- Front of a chiller's hood: carries keys and display, and closes a bay with 230 V parts, so it must resist burning.
- Datum: middle of the face's lower edge; x right, y back, z up, u up the face, in mm. The face leans back 10°.
- Hood: 310 wide, 168 high, edge parallel to the face at y 30.5. Holes for screws from behind: x -130, -40, 130, y 60, z 155; x ±146, y 36.7, z 28.
- Waist: slots 31 x 3.6 at x ±116, y 35.5, z 1. Hood and bezel slide back together.
- Display board: parallel to the face, 9.75 behind it; screws at x -10, 50, 103, u 72 and 141.
- Keys: u 78.5, x 7, 22.2, 37.4, 63, 78.2, 93.4; u 128.5, x -21.5, 93, 113.
- Display window: 124 x 30 at x 45.5, u 104.5.
- Level lamps: x -53.5, u 88 to 116. Lock lamp: light pipe 3 across, square to the face, at x 105.5, u 134. Foils 0.28 thick cover the keys. Wiped with ethanol. 2,000 a year.

Keys, lamps, screws and a leaning face come together here, which one injection moulding can combine. PC-ABS V0 resists burning; its resistance to ethanol is still to be tested. Walls are 3 mm and the outside has 1° of draft.

The mould opens straight forward, so the five bosses for the hood's screws point straight back. The display board, however, leans 10° with the face. Cores along the pull would give it slanting screw holes, so its six pilots, 2.3 mm wide and 6.7 mm deep, are drilled square to the face afterwards.

Two tongues, 30 mm wide and 2.9 mm thick at the root, reach 7 mm past the waist's front face. They enter its slots as the hood slides back, and hold the lower edge without more screws.

The foils lie in recesses 0.5 mm deep. Their edges end 0.22 mm below the surface, where a cloth does not catch them. Behind each key is a 9 mm hole.

Square to the leaning face, the lower walls of the recesses would catch the opening mould by 0.09 mm. The recesses therefore widen by 0.1 mm on every side towards the front, which gives these walls 1° of draft. The hole for the lock lamp's light pipe runs along the pull, so through the wall it climbs 0.44 mm against the pipe, which is square to the face. The hole is a slot 0.5 mm longer than wide, centred 0.25 mm below the lamp; centred on the lamp, its lower edge would cut 0.14 mm into the pipe at the back.

CAD program (CadQuery, mm):

```python
"""Bezel. The pilots of the display's screws are drilled square to the face.

Here z counts from the chiller's floor, 377 mm under the brief's datum.
"""

from math import cos, radians, sin, tan
import cadquery as cq

WIDTH = 310
TOP = 545
HOOD_Z = 377
CORNER_R = 6
WAIST_FRONT = 35.5
SEAM = 0.5
SKIN = 1
WALL, DRAFT = 3, 1  # of the housing mouldings
TONGUE_X = 116
BEZEL_TONGUE = 30
LEAN, BEZEL_D = 10, 30
NOTCH_W, NOTCH_H = 144, 11.5
FACE = cq.Plane((0, 0, HOOD_Z), (1, 0, 0), (0, -cos(radians(LEAN)), sin(radians(LEAN))))
HOOD_FRONT = 60
CHEEK_AT = 44
FINGER = FACE.toWorldCoords((0, CHEEK_AT - 3, -(BEZEL_D + SEAM) * cos(radians(LEAN))))
RECESS = 0.5
KEY_RISE = 0.5
KEY_FOIL, LEVEL_FOIL = ((46, 97.5), 154, 82.5), ((-53.5, 97.5), 29, 82.5)  # middle, width, height
NAME_STRIP, DISPLAY_WINDOW, LEVEL_WINDOW = ((46, 45.5), 154, 15.5), ((45.5, 104.5), 124, 30), ((-53.5, 102), 4, 37)
KEY_PITCH = 15.2
KEYS = [(x + k * KEY_PITCH, 78.5) for x in (7, 63) for k in range(3)] + [(x, 128.5) for x in (-21.5, 93, 113)]
LEVEL_LEDS = [(LEVEL_WINDOW[0][0], LEVEL_WINDOW[0][1] + k * 7.2) for k in range(-2, 3)]
LOCK_LED = (105.5, 134)
SWITCH_H = 9.5
KEY_GAP = 0.25
LAMP_D = 3
DISPLAY_HOLES = [(x, y) for x in (-10, 50, 103) for y in (72, 141)]
PILOT_D, PILOT_DEEP = 2.3, 6.7
DISPLAY_FACE = cq.Plane(  # the board's front
    FACE.toWorldCoords((0, 0, KEY_RISE - RECESS - KEY_GAP - SWITCH_H)), FACE.xDir, FACE.zDir
)
FORE = cq.Vector(0, -1, 0)
AFT = cq.Vector(0, 1, 0)


def front(y):
    """Sketches in x and z; faces the front."""
    return cq.Workplane("XZ", origin=(0, y, 0))


BEZEL_SCREWS = [cq.Vector(x, HOOD_FRONT + SKIN, 532) for x in (-130, -40, 130)]
CHEEK_SCREWS = [cq.Vector(x, FINGER.y + SKIN, FINGER.z - 7) for x in (-146, 146)]


def cone(start, d, height, draft=DRAFT):
    """A round boss or core of diameter d at its start, growing with the draft towards the front."""
    return cq.Solid.makeCone(d / 2, d / 2 + height * tan(radians(draft)), height, start, FORE)


def rounded(width, height, r):
    return cq.Sketch().rect(width, height).vertices().fillet(r).reset()


def bezel_block(inset):
    """The bezel's outside, or its inside if inset by the wall."""
    low, high = HOOD_Z - 1, TOP + 0.4
    outline = (
        cq.Sketch()
        .push([(0, (low + high) / 2)])
        .rect(WIDTH + 0.4, high - low)
        .reset()
        .push([(0, low + NOTCH_H / 2)])
        .trapezoid(NOTCH_W, NOTCH_H, 46, mode="s")
        .reset()
        .vertices()
        .fillet(CORNER_R)
        .reset()
    )
    if inset:
        outline = outline.wires().offset(-inset, mode="i").reset()
    slab = (
        cq.Workplane(FACE)
        .workplane(offset=-inset)
        .rect(1000, 1000)
        .extrude(inset - BEZEL_D * cos(radians(LEAN)))
    )
    return front(HOOD_FRONT).placeSketch(outline).extrude(HOOD_FRONT + 2, taper=DRAFT).intersect(slab)


def bezel_form():
    form = bezel_block(0).faces(cq.selectors.DirectionMinMaxSelector(FACE.zDir)).edges().fillet(1.5)
    for middle, width, height in (KEY_FOIL, LEVEL_FOIL, NAME_STRIP):
        form = form.cut(
            cq.Workplane(FACE)
            .workplane(offset=-RECESS)
            .pushPoints([middle])
            .placeSketch(rounded(width + 0.8, height + 0.8, 2.4))
            .extrude(2 * RECESS, taper=-LEAN - DRAFT)  # gives the lower wall draft along the pull
        )
    return form


def board_boss(x, y):
    """Drawn along the mould's pull, with a small core."""
    start = DISPLAY_FACE.toWorldCoords((x, y, 3.3)) + AFT * 5
    return (
        cq.Workplane(DISPLAY_FACE)
        .center(x, y)
        .rect(20, 20)
        .extrude(20)
        .intersect(cq.Workplane(obj=cone(start, 6.5, 10, 0.6)))
        .cut(cq.Workplane(obj=cone(start, 1.7, 10, -0.55)))
    )


def bezel_moulding():
    bezel = bezel_form().cut(bezel_block(WALL))
    for screw in BEZEL_SCREWS + CHEEK_SCREWS:  # bosses
        tip = screw + FORE * SKIN
        height = -FACE.toLocalCoords(tip).z - WALL
        bezel = bezel.union(cq.Workplane(obj=cone(tip, 7, height + 1.5, 0.6)))
        bezel = bezel.cut(cq.Workplane(obj=cone(tip, 3, height, -0.55)))
    for x, y in DISPLAY_HOLES:
        bezel = bezel.union(board_boss(x, y))
    for x, y, z in (p.toTuple() for p in CHEEK_SCREWS):  # webs to the side walls
        bezel = bezel.union(
            front(y - 5)
            .pushPoints([(x + (5 if x > 0 else -5), z)])
            .rect(5, 1.5)
            .extrude(BEZEL_D - 4, taper=-0.6)
        )
    bezel = bezel.union(  # tongues
        cq.Workplane("ZX", origin=(0, BEZEL_D - 1, 0))
        .pushPoints([(HOOD_Z + 1, x) for x in (-TONGUE_X, TONGUE_X)])
        .rect(WALL - 0.1, BEZEL_TONGUE)
        .extrude(WAIST_FRONT + 7 - (BEZEL_D - 1), taper=0.6)
    )
    openings = (  # behind the foils
        rounded(DISPLAY_WINDOW[1] - 7, DISPLAY_WINDOW[2] - 6, 1)
        .moved(cq.Location(cq.Vector(*DISPLAY_WINDOW[0], 0)))
        .push(KEYS)
        .circle(4.5)
        .reset()
        .push(LEVEL_LEDS)
        .rect(3, 6)
        .reset()
        .push([(LOCK_LED[0], LOCK_LED[1] - 0.25)])  # the hole climbs towards the back, the light pipe does not
        .slot(0.5, LAMP_D + 0.1, angle=90)
        .reset()
    )
    floor = FACE.location * cq.Location(cq.Vector(0, 0, -RECESS))
    for opening in openings:
        bezel = bezel.cut(cq.Workplane(obj=cq.Solid.extrudeLinear(opening.moved(floor), AFT * WALL)))
    return bezel


pilot = (
    cq.Workplane("XZ")
    .polyline([(0, -1), (PILOT_D / 2, -1), (PILOT_D / 2, PILOT_DEEP), (0, PILOT_DEEP + 0.3 * PILOT_D)])
    .close()
    .revolve(360, (0, 0), (0, 1))
    .val()
)

bezel = bezel_moulding()
for x, y in DISPLAY_HOLES:
    bezel = bezel.cut(cq.Workplane(obj=pilot.moved(DISPLAY_FACE.location * cq.Location(cq.Vector(x, y, 0)))))

result = bezel
```
